Between a 6.0 mm pin and the copper socket round it we need a sprung contact for 50 A. The socket's bore is 7.0 mm. The space for the contact begins 0.45 mm behind the socket's mouth and ends at a shoulder 12.5 mm behind it; both ends narrow to 6.2 mm. The contact goes in from the front before the mouth is closed over it, and nothing else may hold it. The pin comes and goes without current, and the contact must spring back each time. It works from -40 to 125 °C, its own heating included. Quantity: 200,000 a year.

The contact has to spring and conduct at once, which points to beryllium copper. It is stamped from hardened 0.25 mm strip, formed and silver plated.

A split ring, 2.2 mm wide, closes slightly to enter the 7.0 mm bore and springs out against it. From it run ten leaves, each 1.3 mm wide, together 3.25 mm2. They arch in to a waist of about 5.7 mm, so the pin moves each leaf by about 0.15 mm.

The leaf tips stand on the socket's bore, so current leaves the pin both ways, through the ring and through the tips. With the pin in, only about 0.2 mm remains between a leaf's waist and the bore, which limits overbending.

The ring's corners bend at 0.5 mm inside, twice the strip's thickness. The length of 11.8 mm leaves 0.25 mm of end play. Leaf stress is near its limit by estimate and has to be tested.

The part in CadQuery (millimetres):

```python
"""Contact band. Split crown whose leaves arch in to a waist of 5.7 and stand on the socket's bore with their tips.
Origin: the middle of the ring's front end, 0.45 behind the socket's mouth; z runs back into the bore."""

from math import radians, tan
import cadquery as cq

LEAVES, LEAF_W, LEAF_ROOT, LEAF_ANGLE, BAND_T, BAND_BEND = 10, 1.3, 2.6, 4, 0.25, 0.5
BAND_L, BAND_RING, BAND_FLATS, BAND_SPLIT, WAIST_Z, WAIST_BEND = 11.8, 2.2, 6.76, 0.6, 6.6, 6

out, slope = BAND_FLATS / 2, tan(radians(LEAF_ANGLE))
waist = out - (WAIST_Z - LEAF_ROOT) * slope
line = [(out, BAND_RING), (out, LEAF_ROOT), (waist, WAIST_Z), (waist + (BAND_L - WAIST_Z) * slope, BAND_L)]
leaf = (
    cq.Workplane("XZ")
    .polyline(line + [(x - BAND_T, z) for x, z in reversed(line)])
    .close()
    .extrude(LEAF_W / 2, both=True)
    .edges("|Y")
    .filter(lambda e: abs(e.Center().z - WAIST_Z) < 0.01)
    .fillet(WAIST_BEND)
)
split = (
    cq.Workplane("XY")
    .box(2 * out, BAND_SPLIT, BAND_RING, centered=(False, True, False))
    .rotate((0, 0, 0), (0, 0, 1), 180 / LEAVES)
)
band = (
    cq.Workplane("XY")
    .polygon(LEAVES, BAND_FLATS, circumscribed=True)
    .extrude(BAND_RING)
    .edges("|Z")
    .fillet(BAND_BEND + BAND_T)
    .faces("|Z")
    .shell(-BAND_T)
    .cut(split)
)
for i in range(LEAVES):
    band = band.union(leaf.rotate((0, 0, 0), (0, 0, 1), i * 360 / LEAVES))

result = band
```
